- Joins a heavy steel worktop to the top of a cabinet post, in a machine-tending cart with a robot arm.
- Below: a post of 50 × 50 square tube with 5 mm walls, open at the top.
- Above: the worktop's flat underside. Its M10 thread sits 50 mm from the post's axis along both of the post's sides. The screw comes from below with a washer 28 across.
- The welded frame can be 2 mm out in any direction, and the thread doesn't move.
- Downward load is about 1.6 kN. When the arm brakes, the screw can pull up to 600 N.
- Posts stand at different corners, so the piece is needed in four orientations.
- Indoors, with coolant splashes. 240 a year.

The weight should go straight down into the post, so the part is a flat plate lying over the tube's end, with an arm reaching diagonally to the screw. It is laser cut from 6.35 mm S235, which welds readily to the post.

The hole is 14 mm for an M10, which gives the 2 mm all round that the frame needs; the wide washer covers it. It lies 25 mm from both post faces, so the 28 mm washer has 11 mm to spare.

Upward pull bends the plate at the post's corner, about 38 mm from the screw. The plate is 67 mm wide there: 600 × 38 / (67 × 6.35² / 6) = 51 MPa, low for this steel. The outline is symmetrical about its diagonal, so one blank serves every corner. Its corners are rounded to 5 mm.

The plate doesn't make up for errors in height. With one post 2 mm high and another 2 mm low, about 4 mm stays open under the worktop, and a tightened M10 would bend the arm to close it: the plate yields at 600 × 235 / 51 = 2.8 kN. So each gap is measured with the worktop laid on and its screws still out, and filled with stainless steel shims. They are cut to the plate's own outline, so they lie over the post and round the screw, and fit every corner too.

The shims are 0.1, 0.2, 0.5, 1 and 2 mm thick, and are stacked until less than 0.1 mm stays open. Closing that bends the arm to at most 3 × 210,000 × 6.35 × 0.1 / (2 × 38²) = 139 MPa; with the 51 MPa from the pull that makes 190 MPa, below the 235 MPa at which it yields. Over a full 4 mm of shims, an M10 × 25 with a 4 mm thick washer still has 25 - 4 - 6.35 - 4 = 10.65 mm in the worktop's thread, enough in steel. The model holds only the plate, since a true frame needs no shims.

CAD program (FreeCAD, mm):

```python
"""Gusset. The origin is the post's outer corner, on the tube's end; the post's axis stands at (25, 25)."""

import FreeCAD as App
import Part
from FreeCAD import Vector

POST = 50
TUBE_R = 5
PLATE = 6.35
GUSSET_PLAY = 14
GUSSET, GUSSET_HOLE = 100, 75  # plates on the posts that the worktop is screwed to


def make_gusset():
    """Shims of the same outline, 0.1 to 2 thick, fill the gap between a low post's gusset and the worktop."""
    points = [(0, 0), (POST - TUBE_R, 0), (GUSSET, POST), (GUSSET, GUSSET), (POST, GUSSET), (0, POST - TUBE_R)]
    outline = Part.makePolygon([Vector(x, y, 0) for x, y in points + points[:1]])
    gusset = Part.Face(outline).extrude(Vector(0, 0, PLATE))
    corners = [e for e in gusset.Edges if e.BoundBox.ZLength > PLATE / 2]
    gusset = gusset.makeFillet(TUBE_R, corners)
    hole = Part.makeCylinder(GUSSET_PLAY / 2, PLATE + 2, Vector(GUSSET_HOLE, GUSSET_HOLE, -1))
    return gusset.cut(hole)


result = make_gusset()
Part.show(result)
```
